This is the pivot that joins the two arms of a steel dental forceps. Measure upward from the outer face of the lower arm's ear.

The lower ear runs from 0 to 2.0 mm, with a plain 3.00 mm bore, and turns through 22.5° in use. The upper ear runs from 2.0 to 6.0 mm: clear at 3.0 mm diameter up to 2.7, then tapped M3 × 0.5. Both outer faces have a 90° countersink, 3.4 mm across. The ears' thickness varies a little after polishing, so the fitter must be able to take out the end play, and the setting must then stay for good.

The worst side load between the ears is 300 N. A loop slides along the underside, filling the space from 0.15 to 2.65 mm below the datum; the pivot must stop it at least 2.5 mm from the axis without standing out further than the loop. Washing and 134 °C steam. 6,000 a year.

The end play has to be set and then locked, so the screw has no shoulder. It is drawn down until the shake has gone, and 0.8 mm of spare tail is peened to a 0.4 mm high head, 3.4 mm across, that also fills the countersink.

The tail's rim stretches by 14%, which needs a ductile steel: bright drawn 304, yielding at about 400 MPa. Annealed bar would be too soft, because 300 N at a 1.6 mm lever puts 300 × 1.6 / 1.33 = 360 MPa on the thread root.

The 2.97 mm plain shank has 0.03 mm of clearance in the bore. Shank and thread share one major diameter and are cut in one chucking, so they run true.

The 6.5 mm head stops the loop 3.25 mm from the axis. At 1.8 mm high it stays inside the loop's outline. Its edge is rounded to 1 mm, and a slot 1 mm wide and 0.9 mm deep takes the driver.

CAD program (FreeCAD, mm):

```python
"""Pivot screw. It has no shoulder to seat on: it is drawn down until the ears turn without shake, and then its tail is peened to lock it.

z = 0 is the middle of the two ears' 6 mm, 3 mm above the outer face of the lower ear; +z is up."""

import math

import FreeCAD as App
import Part
from FreeCAD import Vector

THICK = 6
LAP_PLAY = 0.005  # the oil film between the ears, and again under the head, once the screw is drawn down
THREAD_D = 3
BORE_PLAY = 0.03  # in the lower ear; the screw's plain shank and its thread have one major diameter, class 6g
SINK_D = 3.4  # a countersink in each ear's outer face: one takes the peened tail, the other leads the screw in
HEAD_D, HEAD_H, HEAD_R = 6.5, 1.8, 1  # the loop's front stop
SLOT_W, SLOT_DEPTH = 1, 0.9
TAIL_H, TAIL_R = 0.4, 0.3
TAIL_STOCK = 0.8  # height of the threaded tail before it is peened: metal for the head and the countersink
HEAD_Z = -THICK / 2 - LAP_PLAY

peened = True

crown, top = HEAD_Z - HEAD_H, THICK / 2 + (TAIL_H if peened else TAIL_STOCK)
head, shank, sink = HEAD_D / 2, (THREAD_D - BORE_PLAY) / 2, SINK_D / 2
tail = [(shank, THICK / 2 - sink + shank), (sink, THICK / 2), (sink, top - TAIL_R)] if peened else [(shank, top - TAIL_R)]


def rounding(x, z, radius, start, end):
    """Quarter circle about (x, z), from start to end degrees."""
    points = [
        Vector(x + radius * math.cos(math.radians(a)), 0, z + radius * math.sin(math.radians(a)))
        for a in (start, (start + end) / 2, end)
    ]
    return Part.Arc(*points).toShape()


tail_x = tail[-1][0] - TAIL_R
side = [(head, crown + HEAD_R), (head, HEAD_Z), (shank, HEAD_Z)] + tail
ends = [(tail_x, top), (0, top), (0, crown), (head - HEAD_R, crown)]

outline = Part.Wire(
    [rounding(head - HEAD_R, crown + HEAD_R, HEAD_R, -90, 0)]
    + Part.makePolygon([Vector(x, 0, z) for x, z in side]).Edges
    + [rounding(tail_x, top - TAIL_R, TAIL_R, 0, 90)]
    + Part.makePolygon([Vector(x, 0, z) for x, z in ends]).Edges
)

screw = Part.Face(outline).revolve(Vector(0, 0, 0), Vector(0, 0, 1), 360)
slot = Part.makeBox(HEAD_D, SLOT_W, 2 * SLOT_DEPTH, Vector(-head, -SLOT_W / 2, crown - SLOT_DEPTH))

result = screw.cut(slot)
Part.show(result)
```
